All slow motions of a bird automaton come from a stack of cams on one brass hub. The hub needs a fixed upright axle.

Zero is the top face of a brass plate, 2 mm thick, with a 3.0 mm through hole.

- The hub is bored 3.0 mm and reaches from 0.33 to 16.7 mm. Its wide lower flange must not drag on the plate.
- It turns once in about 16 s, with a trace of oil.
- A lever presses the cams sideways with 7 N, 14 mm up.
- A follower pushes them upward with up to 5.5 N, 12 mm out from the axis.
- Up and down, the hub may have no more than 0.15 mm of play, and must never be clamped.
- It has to lift off upward for service. The workshop's threads are all M1.6.

Quantity: 12 a year.

The hub is brass, so a steel axle makes the better running pair and is twice as stiff as a brass one. It is turned from C45 bar in one chucking, which keeps spigot and journal in line.

The journal is 2.97 mm, with 0.03 mm of clearance in the bore. At its root the two loads give at most 7 x 14 + 5.5 x 12 = 164 N mm, or 164 / 2.5 = 66 MPa.

A collar of 4.4 mm, 0.3 mm high, carries the hub and holds its flange off the plate. The follower pushes upward, so the top needs a keeper. The stud ends at 16.75 mm, 0.05 mm above the hub, and is tapped M1.6. A wide-headed screw tightens on the stud's own end and never on the hub. The total play is 0.08 mm.

Below the collar, a 2.95 mm spigot fills the plate and is soldered.

The part in OpenSCAD (millimetres):

```openscad
// Control stud. The screw that keeps the hub is tightened on the stud's end, clear of the hub. The plate's top face, the brief's zero, lies at z = 28.5 (ROOF).

$fn = 96;

CLOSE = 0.03;
END_PLAY = 0.05;
SEAM = 0.05;
TAP = 1.6;
PLATE = 2;
CEILING = 26.5;
ROOF = CEILING + PLATE;
HUB_TOP = 45.2;
STUD = 3;

edge_break = 0.15;
collar = 4.4;
collar_height = 0.3;

// A stepped round about Z, with chamfered ends.
module turned() {
    r0 = (STUD - SEAM) / 2;
    r1 = (STUD - CLOSE) / 2;
    end = HUB_TOP + END_PLAY;

    rotate_extrude()
        polygon([
            [0, CEILING],
            [r0 - edge_break, CEILING],
            [r0, CEILING + edge_break],
            [r0, ROOF],
            [collar / 2, ROOF],
            [collar / 2, ROOF + collar_height],
            [r1, ROOF + collar_height],
            [r1, end - edge_break],
            [r1 - edge_break, end],
            [0, end]
        ]);
}

module bored(diameter, z0, z1) {
    translate([0, 0, z0])
        cylinder(d = diameter, h = z1 - z0);
}

difference() {
    turned();
    bored(TAP, HUB_TOP - 3.7, HUB_TOP + 1);
}
```
